The base of a benchtop dispensing machine has two side profiles, 400 mm apart inside. Two members tie them together and carry the bed of the moving table. Datum: middle of the member's top face, x across the machine.

- Each side offers a ledge 14 mm wide and 6 mm thick, 20 mm below the datum. It has M5 threads at x = ±192, y = ±11, and a 4 mm dowel standing 4 mm proud at y = 0.
- The bed is bolted down through a 2 mm deck, 110 mm wide, with M5 screws at x = ±45, y = 0. At the rear, two 4 mm dowels at x = ±46, y = 12 locate it.
- On each side of the deck, a 1.5 mm panel lies on the members and slides out rearward.
- At the front, two earth leads end underneath at x = 155 and 175, on M4 screws.
- Worst load: 200 N, shared by the two bed screws. Sag 0.2 mm at most.
- The member must conduct to sides and deck.
- 600 a year.

The ledges and the deck leave exactly 20 mm of height, so solid flat bar fits without machining its faces. I take 40 x 20 mm 6061, sawn to 399 mm to leave 0.5 mm at each end.

The 40 mm width holds two 10 mm counterbores at 22 mm spacing with 4 mm of edge. The screw heads seat 14 mm down in them, which leaves 6 mm under them and lets the panels slide over the heads.

With 100 N at each bed screw, 147 mm from the supports, the moment is 14.7 N m. The section there, less screw and dowel holes, is 31 x 20 mm, so the stress is about 7 MPa. The sag is 100 x 147 x (3 x 384² - 4 x 147²) / 24EI = 0.12 mm.

Both members get all the holes, dowel and earth holes included, so one piece serves front and rear. The bar stays uncoated, because deck, sides and earth tags make contact through it.

The part in CadQuery (millimetres):

```python
"""Cross member."""

import cadquery as cq

PITCH = {4: 0.7, 5: 0.8}
CORE = {4: 3.3, 5: 4.2}
CLEAR = {5: 5.5}
COUNTERBORE = {5: 10}
DOWEL_IN = 6
DOWEL_PRESS, DOWEL_SLIP, DOWEL_CORE = 3.98, 4.03, 3.8  # the first two are reamed
BASE_W = 460
SIDE_W = 30
INNER_W = BASE_W - 2 * SIDE_W
LEDGE_W = 14
CROSS_W, CROSS_H, CROSS_SCREWS = 40, 20, 22
CROSS_SEAT = 14  # depth of the counterbores
LEDGE_X = INNER_W / 2 - LEDGE_W / 2 - 1
FRAME_EARTH_X = (155, 175)
Y_BED_SCREWS = [(-45, 0), (45, 0)]
Y_BED_DOWELS = [(-46, 12), (46, 12)]  # on the rear cross member


def tap(body, points, thread, depth):
    """Blind threaded holes with the core drilled three pitches deeper."""
    return body.pushPoints(points).cboreHole(
        CORE[thread], thread, depth, depth + 3 * PITCH[thread]
    )


member = (
    cq.Workplane("XY", origin=(0, 0, -CROSS_H))
    .box(INNER_W - 1, CROSS_W, CROSS_H, centered=(True, True, False))
    .faces(">Z")
    .workplane(origin=(0, 0, 0))
    .rarray(2 * LEDGE_X, CROSS_SCREWS, 2, 2)
    .cboreHole(CLEAR[5], COUNTERBORE[5], CROSS_SEAT)
    .pushPoints([(-LEDGE_X, 0), (LEDGE_X, 0)])
    .hole(DOWEL_SLIP)
    # Blind and reamed; a pressed pin stops on the step.
    .pushPoints(Y_BED_DOWELS)
    .cboreHole(DOWEL_CORE, DOWEL_PRESS, DOWEL_IN, DOWEL_IN + 1)
)
member = tap(member, Y_BED_SCREWS, 5, 11)

underside = cq.Plane(origin=(0, 0, -CROSS_H), xDir=(1, 0, 0), normal=(0, 0, -1))
member = tap(
    member.copyWorkplane(cq.Workplane(underside)), [(x, 0) for x in FRAME_EARTH_X], 4, 8
)

result = member
```
